This plate carries the soldered circuit of a rectifier module and passes 455 W into a flat heat sink. From its centre, four M6 screws stand at x = ±26.5, y = ±33.5 mm, each pulling with 4.2 kN. The plate sits in a housing recess of 97.6 x 77.6 mm, 2.6 mm deep, and must stand 0.2 to 0.6 mm proud of it. Round the two front screws (negative y) the housing has collars 8.3 mm wide, open to the front edge and ending in a half circle about y = -32; they locate the housing. Three copper-faced alumina tiles, the largest 54 x 42 mm, are soldered on top and pull the plate hollow as they cool. It works from -40 to 110 °C, and 50,000 are needed a year.

The plate has to spread heat, take solder and lie flat once bolted. Copper does the first best at a sensible price, and nickel plating keeps its surface solderable. At 3 mm thick it stands 0.4 mm proud of the recess.

The outline is 97 x 77 mm, which leaves 0.3 mm all round. The front notches are 8.7 mm wide and leave only 0.2 mm a side, so the collars stop the housing sideways and rearward before the rim touches. Forward the notches are open, and the rear rim stops it after 0.3 mm. The rear screws get 6.5 mm holes, with 1.75 mm of metal behind them.

It is pierced and blanked, with outer corners rounded to 1.5 mm. A press then domes it toward the heat sink to a 4,000 mm radius, 0.29 mm over the length. Soldering takes out most of that and the screws the rest, so in use it is flat, as drawn.

CAD program (FreeCAD, mm):

```python
"""Baseplate."""

import FreeCAD as App
import Part
from FreeCAD import Vector

LENGTH = 100
WIDTH = 80
RIM, RIM_GAP = 1.2, 0.3  # the rim round the baseplate
LINER, LINER_GAP = 0.9, 0.2  # the rim round its notches, which locates the case
FIX_X, FIX_Y, FIX_D, SLOT_Y = 26.5, 33.5, 6.5, 32  # ISO 4762 M6 screws on 53 x 67, with DIN 127 and ISO 7089 washers (12 across)
PLATE_L, PLATE_W = LENGTH - 2 * (RIM + RIM_GAP), WIDTH - 2 * (RIM + RIM_GAP)
PLATE_T, PLATE_R = 3, 1.5  # thickness
NOTCH_W = FIX_D + 2 * (LINER + LINER_GAP)
SLOTS = [(-FIX_X, -WIDTH / 2), (FIX_X, -WIDTH / 2)]
HOLES = [(-FIX_X, FIX_Y), (FIX_X, FIX_Y)]


def slot(x, y, width):
    r = width / 2
    left, right = Vector(x - r, -SLOT_Y, 0), Vector(x + r, -SLOT_Y, 0)
    sides = Part.makePolygon([right, Vector(x + r, y, 0), Vector(x - r, y, 0), left])
    end = Part.Arc(left, Vector(x, -SLOT_Y + r, 0), right).toShape()
    return Part.Face(Part.Wire(sides.Edges + [end])).extrude(Vector(0, 0, PLATE_T))


# As on the heat sink: soldering takes out most of the dome that it is pressed with, and the fixing screws the rest
plate = Part.makeBox(PLATE_L, PLATE_W, PLATE_T, Vector(-PLATE_L / 2, -PLATE_W / 2, 0))
plate = plate.cut([slot(x, y, NOTCH_W) for x, y in SLOTS])
corners = [
    e for e in plate.Edges
    if abs(e.CenterOfMass.z - PLATE_T / 2) < 0.001 and abs(e.CenterOfMass.y) > FIX_Y
]
plate = plate.makeFillet(PLATE_R, corners)
plate = plate.cut([Part.makeCylinder(FIX_D / 2, PLATE_T, Vector(x, y, 0)) for x, y in HOLES])

result = plate
Part.show(result)
```
